- Closes the gear room of a thin wing servo, supports its output and fixes it to the wing.
- Datum: X and Y from the body's centre, Z from the servo's bottom. The body is 23.5 × 8 mm, top at Z 24; the case below joins at Z 15.5. Its deck enters the cover up to Z 15.9. A tongue at each end, beyond X ±9.6, reaches Z 19.1 and lines the cover up, with 0.01 mm play a side.
- Tray cut-out 23.8 × 8.3 mm. Fixing rows at X ±13.25: one 2.0 mm hole and two 1.6 mm holes 5 mm apart. Upper fixing face at Z 17.8.
- Ball bearing 3 × 7 × 2 mm at X 5.7, from Z 21.4; a 3.9 mm spline passes out above it.
- Brass sockets, 1.6 × 1.9 mm: X −2.85 from Z 19.2, and X 1.35 from Z 21.3.
- Wheels 6.7 mm across turn on all three axes.
- Four screws at X ±10.5, Y ±2.75; heads 2.2 × 0.9 mm, seated at Z 22.4.
- Stall loads: bearing 104 N, sockets 25 N and 80 N.
- Dusty air; 50,000 a year.

A 7 mm bearing in an 8 mm body leaves walls of about 0.45 mm, so the cover is moulded in unfilled PA6, which fills them. End walls and roof are 1.2 mm where there is room. Round reliefs let the 6.7 mm wheels pass.

The bearing's seat is 0.01 mm tight. Its shoulder is bored to 6.1 mm and touches only the outer ring. A ring of nylon round the seat ties into both broad walls.

The socket holes are 0.04 mm tight, in bosses from the roof. The one at X 1.35 almost touches the bearing, so its hole opens into the seat instead of leaving a sliver of plastic. The teeth push that socket mainly sideways, and slightly away from the opening.

The tabs are 1 mm thick and part of the moulding. Corner recesses 1.6 mm deep sink the screw heads.

CAD program (build123d, mm):

```python
"""Top cover."""

from collections import namedtuple
from math import radians, tan
from build123d import *

LENGTH, THICK, HEIGHT = 23.5, 8, 24
CORNER_R, TOP_EDGE_R = 0.7, 0.15
UPPER_SEAM = 15.5
DRAFT = 0.5
FULL_WALL, WALL = 1.2, 0.8  # where there is room, and beside the deck of the case below
RIB, INNER_R = 0.7, 0.3
FLOAT = 0.15
LEAD_IN, SMALL_CHAMFER = 0.15, 0.1
GATE_D, GATE_DEPTH, GATE_PIP_D = 1.5, 0.2, 0.8
TOP_GATE_X = -1
TAB_SPAN, TAB_Z, TAB_T, TAB_R = 29.3, 16.8, 1, 0.8
TAB_ROWS, TAB_PITCH = 26.5, 5
TAB_MIDDLE_D, TAB_OUTER_D, TAB_EDGE_R = 2, 1.6, 0.2
SCREW_X, SCREW_Y = 10.5, 2.75
RECESS_R, RECESS_DEPTH = 1.2, 1.6
SCREW_CLEAR_D = 1.35
POST_R = 1.3
Gear = namedtuple("Gear", "module teeth shift tip_d backlash dedendum", defaults=(1.25,))
FAST_WHEEL = Gear(0.15, 43, -0.5, 6.64, 0.02)
SMALL_PINION, LAST_PINION = Gear(0.3, 7, 0.4, 2.86, 0.005), Gear(0.3, 8, 0.4, 3.18, 0.005)
OUTPUT_WHEEL = Gear(0.3, 21, -0.4, 6.7, 0.01)
FREE_WHEEL = OUTPUT_WHEEL._replace(backlash=0.025)  # early in the train, where play hardly reaches the horn
WHEELS = {1: FAST_WHEEL, 2: FREE_WHEEL, 3: FREE_WHEEL, 4: OUTPUT_WHEEL}
PINIONS = {1: SMALL_PINION, 2: SMALL_PINION, 3: SMALL_PINION, 4: LAST_PINION}
FACE, OUTPUT_FACE = {1: 0.8, 2: 0.5, 3: 0.7, 4: 1.1}, 2
PRESS, PLASTIC_PRESS = 0.01, 0.04  # on the diameter: of the bearing, and of the brass sockets
WHEEL_GAP, END_PLAY, TIP_ROOM, EDGE = 0.3, 0.05, 0.12, 0.05


def centres(a, b):
    return a.module * (a.teeth + b.teeth) / 2


OUTPUT_X = 5.7
PIN_B_X = OUTPUT_X - centres(PINIONS[4], OUTPUT_WHEEL)
PIN_A_X = PIN_B_X - centres(PINIONS[3], WHEELS[4])
GEAR_X = {1: PIN_A_X, 2: PIN_B_X, 3: PIN_A_X, 4: PIN_B_X}
DECK_Z = 15.9
PAD_H = 0.1
BEARING_LIP = 0.6
CEILING = HEIGHT - BEARING_LIP
BEARING_D = 7
BEARING_W = 2
BEARING_SHOULDER_D = 6.1
BEARING_Z = CEILING - BEARING_W
HUB_H = 0.2
OUTPUT_WHEEL_Z = BEARING_Z - HUB_H - OUTPUT_FACE
LEVEL = {n: OUTPUT_WHEEL_Z - sum(FACE[k] + WHEEL_GAP for k in FACE if k >= n) for n in FACE}
SOCKET_Z = {1: OUTPUT_WHEEL_Z, 2: BEARING_Z - PAD_H}  # the long pin's socket holds its gears off the bearing
SOCKET_D, SOCKET_L, SOCKET_BOSS_D, SOCKET_GAP_W = 1.6, 1.9, 3.4, 1
OUTPUT_HOLE_D = 4.1
PILOT_PLAY = 0.01
UP = (Align.CENTER, Align.CENTER, Align.MIN)
DOWN = (Align.CENTER, Align.CENTER, Align.MAX)
SIDES = (-1, 1)
SCREWS = [(sx * SCREW_X, sy * SCREW_Y) for sx in SIDES for sy in SIDES]


def level(z):
    return Plane.XY.offset(z)


def room_outline(wall, post_r):
    """The inside of a case piece, between its four corner posts."""
    with BuildSketch() as room:
        Rectangle(LENGTH - 2 * wall, THICK - 2 * wall)
        with Locations(*[(x * LENGTH / 2, y * THICK / 2) for x in SIDES for y in SIDES]):
            RectangleRounded(LENGTH - 2 * (SCREW_X - post_r), THICK - 2 * (SCREW_Y - post_r), post_r, mode=Mode.SUBTRACT)
    return room.sketch


def drafted_room(wall, post_r, mouth, end, draft=DRAFT):
    """The same as a solid, narrowing from the height of its mouth to that of its end."""
    gain = abs(end - mouth) * tan(radians(draft))
    with BuildPart() as room:
        for z, inset in ((mouth, 0), (end, gain)):
            with BuildSketch(level(z)):
                add(room_outline(wall + inset, post_r + inset))
        loft(ruled=True)
    return room.part


def lead_in(d, z, way, places, size=LEAD_IN):
    """Chamfers the mouths of holes that run from height z up (way 1) or down (-1)."""
    with BuildPart() as cones:
        with Locations(*[(x, y, z) for x, y in places]):
            if way > 0:
                Cone(d / 2 + size, d / 2, size, align=UP)
            else:
                Cone(d / 2, d / 2 + size, size, align=DOWN)
    return cones.part


seat_z, rebate_z, roof_z = HEIGHT - RECESS_DEPTH, DECK_Z + FLOAT, HEIGHT - FULL_WALL
with BuildPart() as cover:
    # Tabs with their upper edges rounded, skirt and drafted cap
    with BuildSketch(level(TAB_Z)):
        RectangleRounded(TAB_SPAN, THICK, TAB_R)
        with GridLocations(TAB_ROWS, 0, 2, 1):
            Circle(TAB_MIDDLE_D / 2, mode=Mode.SUBTRACT)
        with GridLocations(TAB_ROWS, TAB_PITCH, 2, 2):
            Circle(TAB_OUTER_D / 2, mode=Mode.SUBTRACT)
    extrude(amount=TAB_T)
    fillet(cover.faces().sort_by(Axis.Z)[-1].outer_wire().edges(), TAB_EDGE_R)
    with BuildSketch(level(UPPER_SEAM)):
        RectangleRounded(LENGTH, THICK, CORNER_R)
    extrude(amount=TAB_Z + TAB_T - UPPER_SEAM)
    with BuildSketch(level(TAB_Z + TAB_T)):
        RectangleRounded(LENGTH, THICK, CORNER_R)
    extrude(amount=HEIGHT - TAB_Z - TAB_T, taper=DRAFT)
    fillet(cover.faces().sort_by(Axis.Z)[-1].edges(), TOP_EDGE_R)

    # Corner recesses for the screw heads, and the gate's dimple
    with BuildSketch(level(seat_z)):
        with Locations(*[(x * LENGTH / 2, y * THICK / 2) for x in SIDES for y in SIDES]):
            RectangleRounded(LENGTH - 2 * (SCREW_X - RECESS_R), THICK - 2 * (SCREW_Y - RECESS_R), RECESS_R)
    extrude(amount=RECESS_DEPTH, mode=Mode.SUBTRACT)
    with Locations((TOP_GATE_X, 0, HEIGHT)):
        Cone(GATE_D / 2 - GATE_DEPTH, GATE_D / 2, GATE_DEPTH, align=DOWN, mode=Mode.SUBTRACT)
        Cylinder(GATE_PIP_D / 2, GATE_DEPTH, align=DOWN)

    # Rebate for the deck, and the gear room with its walls relieved beside the wheels
    add(drafted_room(WALL, POST_R, UPPER_SEAM, rebate_z), mode=Mode.SUBTRACT)
    add(drafted_room(FULL_WALL, POST_R + EDGE, rebate_z, seat_z - WALL), mode=Mode.SUBTRACT)
    with BuildSketch(level(seat_z - WALL)):
        add(room_outline(FULL_WALL + 2 * EDGE, RECESS_R + WALL))
    extrude(amount=roof_z - seat_z + WALL, mode=Mode.SUBTRACT)
    fillet(cover.edges().filter_by_position(Axis.Z, roof_z - EDGE, roof_z + EDGE).filter_by(lambda e: e.bounding_box().size.Z < EDGE), INNER_R)
    wheel_room = OUTPUT_WHEEL.tip_d / 2 + TIP_ROOM
    for x, radius, top in ((PIN_A_X, wheel_room, LEVEL[4] + END_PLAY), (PIN_B_X, wheel_room, OUTPUT_WHEEL_Z + END_PLAY), (OUTPUT_X, BEARING_D / 2 + PILOT_PLAY, BEARING_Z)):
        with BuildSketch(level(top)):
            with Locations((x, 0)):
                Circle(radius)
        extrude(amount=UPPER_SEAM - top, taper=-DRAFT, mode=Mode.SUBTRACT)

    # Bearing ring and the bosses of the two pin sockets, tied to the far wall by a rib
    with BuildSketch(level(roof_z)):
        with Locations((OUTPUT_X, 0)):
            Circle(BEARING_D / 2 + WALL)
        Rectangle(LENGTH, THICK - 2 * WALL, mode=Mode.INTERSECT)
        with Locations((PIN_B_X, 0)):
            Circle(SOCKET_BOSS_D / 2)
            Rectangle(PIN_B_X + LENGTH / 2 - WALL, RIB, align=(Align.MAX, Align.CENTER))
    extrude(amount=BEARING_Z - roof_z)
    with Locations((PIN_A_X, 0, OUTPUT_WHEEL_Z)):
        Cone(SOCKET_BOSS_D / 2 - END_PLAY, SOCKET_BOSS_D / 2, roof_z - OUTPUT_WHEEL_Z, align=UP)
    for n, mouth in ((1, OUTPUT_WHEEL_Z), (2, BEARING_Z)):
        with Locations((GEAR_X[n], 0, SOCKET_Z[n])):
            Cylinder((SOCKET_D - PLASTIC_PRESS) / 2, SOCKET_L, align=UP, mode=Mode.SUBTRACT)
        add(lead_in(SOCKET_D - PLASTIC_PRESS, mouth, 1, [(GEAR_X[n], 0)], SMALL_CHAMFER), mode=Mode.SUBTRACT)

    # Seat of the 618/3 bearing, whose shoulder touches the outer ring only
    # It opens into the long pin's socket on the side from which the teeth push that away
    with Locations((OUTPUT_X, 0, BEARING_Z)):
        Cylinder((BEARING_D - PRESS) / 2, BEARING_W, align=UP, mode=Mode.SUBTRACT)
        Cylinder(BEARING_SHOULDER_D / 2, BEARING_W + END_PLAY, align=UP, mode=Mode.SUBTRACT)
        Cylinder(OUTPUT_HOLE_D / 2, HEIGHT - BEARING_Z, align=UP, mode=Mode.SUBTRACT)
    with Locations((PIN_B_X, 0, SOCKET_Z[2])):
        Box(SOCKET_D, SOCKET_GAP_W, SOCKET_L, align=(Align.MIN, Align.CENTER, Align.MIN), mode=Mode.SUBTRACT)
    with Locations((OUTPUT_X, 0, BEARING_Z)):
        Cone(BEARING_D / 2 + PILOT_PLAY, (BEARING_D - PRESS) / 2, LEAD_IN, align=UP, mode=Mode.SUBTRACT)
    with Locations(*[(x, y, UPPER_SEAM) for x, y in SCREWS]):
        Cylinder(SCREW_CLEAR_D / 2, seat_z - UPPER_SEAM, align=UP, mode=Mode.SUBTRACT)

result = cover.part
```
